Please design the pulley that drives the reducer under the robot's turning column. A motor with a 24-tooth pulley, flanged at both ends, drives it by an AT3 belt, 3 mm pitch and 9 mm wide. The ratio is 2:1.

The pulley hangs on the lower end of the reducer's hollow input shaft. That end is 34 mm across, with a 21 mm bore and six M3 threads, 4.5 mm deep, on a 27.5 mm circle. The middle of the belt runs 3.4 mm below the end face. The reducer's housing begins 6 mm above that face. An 18 mm tube full of cables stands still on the axis and passes right through.

The motor gives 0.8 N m at most, so the pulley passes on 1.6 N m, in both directions, at up to 2,250 rpm. The position must not have backlash. Clean room, no lubricant; 300 a year.

At 2:1 from 24 teeth the pulley has 48, on a pitch radius of 22.9 mm. The belt pulls 1.6 / 0.0229 = 70 N at most, so aluminium 6061-T6 is strong enough. Rim, bore and recess are turned in one chucking and so run true to each other; the teeth are milled.

The belt runs only 3.4 mm below the shaft's end, so the pulley reaches up over it. A recess 34 mm across and 1.5 mm deep centres it there. A second one, 3.5 mm deep, sinks the heads of the six M3 screws from below. Between them stays a 6 mm web, and 4.4 mm of rim under the grooves. The 21 mm bore leaves 1.5 mm round the cable tube.

There is one flange, 50 mm across, at the bottom. The motor's pulley already guides the belt on both sides, and the open top lets a 2 mm end mill cut the grooves. They have the belt teeth's own flanks, and so no backlash. The toothed face is 9.8 mm wide for the 9 mm belt.

The model, in CadQuery:

```python
"""Turn pulley, the way up it hangs: z = 0 is the flange's underside, and the shaft's end face lies at z = 9.5."""

import math
import cadquery as cq


def swung(x, y, angle):
    c, s = math.cos(math.radians(angle)), math.sin(math.radians(angle))
    return x * c - y * s, x * s + y * c


CLEAR = {2.5: 2.9, 3: 3.4, 4: 4.5, 5: 5.5, 6: 6.6}
TURN_REDUCER = dict(bore=21, input=34, in_bolts=27.5)
BELT_PITCH = 3
BELT_LAND = 0.2
TOOTH_TIP = 1.5
TOOTH_H = 1.1
TOOTH_FLANK = 25
TOOTH_LEAN = math.tan(math.radians(TOOTH_FLANK))
TOOTH_ROOT = TOOTH_TIP + 2 * TOOTH_H * TOOTH_LEAN
GROOVE_D, TOOTH_ROUND = 2.04, 0.2  # a groove has the tooth's own flanks, and so no backlash; its floor is one arc for a 2 mm end mill
PULLEY_FACE, PULLEY_FLANGE, PULLEY_RECESS, PULLEY_SEAT = 9.8, 1.2, 1.5, 3.5
TURN_TEETH = 48


def pitch_r(teeth):
    return teeth * BELT_PITCH / (2 * math.pi)


def tip_r(teeth):
    return pitch_r(teeth) - BELT_LAND


def groove_r(teeth):
    """The radius on which the centres of the grooves' floors lie."""
    apex = math.sqrt(tip_r(teeth) ** 2 - (TOOTH_ROOT / 2) ** 2) - TOOTH_ROOT / 2 / TOOTH_LEAN
    return apex + GROOVE_D / 2 / math.sin(math.radians(TOOTH_FLANK))


def flange_r(teeth):
    return round(tip_r(teeth)) + 2


def toothed(teeth):
    """A pulley's rim: the edges of its grooves are rounded, so that the belt's teeth roll in."""
    (x, y), (x2, y2) = [swung(along, GROOVE_D / 2, TOOTH_FLANK) for along in (0, 1)]
    base = cq.Workplane("XY", origin=(0, 0, PULLEY_FLANGE))
    groove = (
        base.moveTo(x, y)
        .threePointArc((-GROOVE_D / 2, 0), (x, -y))
        .lineTo(x2, -y2)
        .lineTo(x2, y2)
        .close()
        .extrude(PULLEY_FACE)
        .val()
    )
    grooves = (
        cq.Workplane("XY")
        .polarArray(groove_r(teeth), 0, 360, teeth)
        .eachpoint(lambda loc: groove.moved(loc))
    )
    return (
        cq.Workplane("XY", origin=(0, 0, PULLEY_FLANGE))
        .circle(tip_r(teeth))
        .extrude(PULLEY_FACE)
        .cut(grooves)
        .edges("|Z")
        .filter(lambda e: math.hypot(e.Center().x, e.Center().y) > groove_r(teeth))
        .fillet(TOOTH_ROUND)
    )


teeth = TURN_TEETH
reducer = TURN_REDUCER

result = (
    cq.Workplane("XY")
    .circle(flange_r(teeth))
    .extrude(PULLEY_FLANGE)
    .union(toothed(teeth))
    .faces(">Z").workplane(origin=(0, 0, 0))
    .hole(reducer["bore"])
    .faces(">Z").workplane(origin=(0, 0, 0))
    .hole(reducer["input"], PULLEY_RECESS)
    .faces("<Z").workplane(origin=(0, 0, 0))
    .hole(reducer["input"], PULLEY_SEAT)
    .faces("<Z").workplane(origin=(0, 0, 0))
    .polarArray(reducer["in_bolts"] / 2, 0, 360, 6)
    .hole(CLEAR[3])
)
```
